- Part of a transport bracket, by which a fork truck lifts a complete robot of 1,420 kg. There are four brackets.
- It joins a steel foot, bolted to the robot's side, to a steel pocket for the fork.
- Datum: the robot's side face, at mid-height of the foot. The foot is 15 mm thick, 54 high and 110 wide.
- The pocket is a tube, 180 wide, 100 high and 60 long. Its underside lies 58 mm above the datum, and it spans 32 to 212 mm from the side face.
- Load: 7 kN upward at the pocket's middle, in case two brackets carry everything.
- The robot turns above its base, so nothing may hang more than 40 mm below the datum.
- 4,000 a year.

The arm is a short cantilever. The pocket's middle is 107 mm from the foot, so 7 kN gives 0.75 kN m at the root.

A single upright plate carries that best, since all its height works. It is laser cut from 15 mm S235 and welded at both ends. At the foot it is 49 mm high, and 0.75 kN m on 15 × 49² / 6 = 6,000 mm³ makes 125 MPa, about half the yield strength. That is the weakest place: from there the upper edge rises to the pocket's underside, and the section grows to 85 mm.

The upper edge then runs flat under the pocket from 50 to 185 mm, which gives a long weld. Beyond 95 mm the lower edge slopes up to a tip 14 mm high, where little moment is left. The lowest point lies 27 mm below the datum, level with the foot's edge and clear of the base.

The model, in CadQuery:

```python
"""Fork arm."""

import cadquery as cq

FORK_PLATE = 15
FORK_TUBE = (180, 100)
FORK_TUBE_AT = (122, 108)

POCKET_LOW = FORK_TUBE_AT[1] - FORK_TUBE[1] / 2

result = (
    cq.Workplane("XY")
    .polyline([
        (FORK_PLATE, -27),
        (95, -27),
        (185, POCKET_LOW - 14),
        (185, POCKET_LOW),
        (50, POCKET_LOW),
        (FORK_PLATE, 22),
    ])
    .close()
    .extrude(FORK_PLATE)
    .edges("|Z")
    .edges(cq.selectors.NearestToPointSelector((95, -27, FORK_PLATE / 2)))
    .fillet(20)
    .edges("|Z")
    .edges(cq.selectors.NearestToPointSelector((185, POCKET_LOW - 14, FORK_PLATE / 2)))
    .fillet(10)
)
```
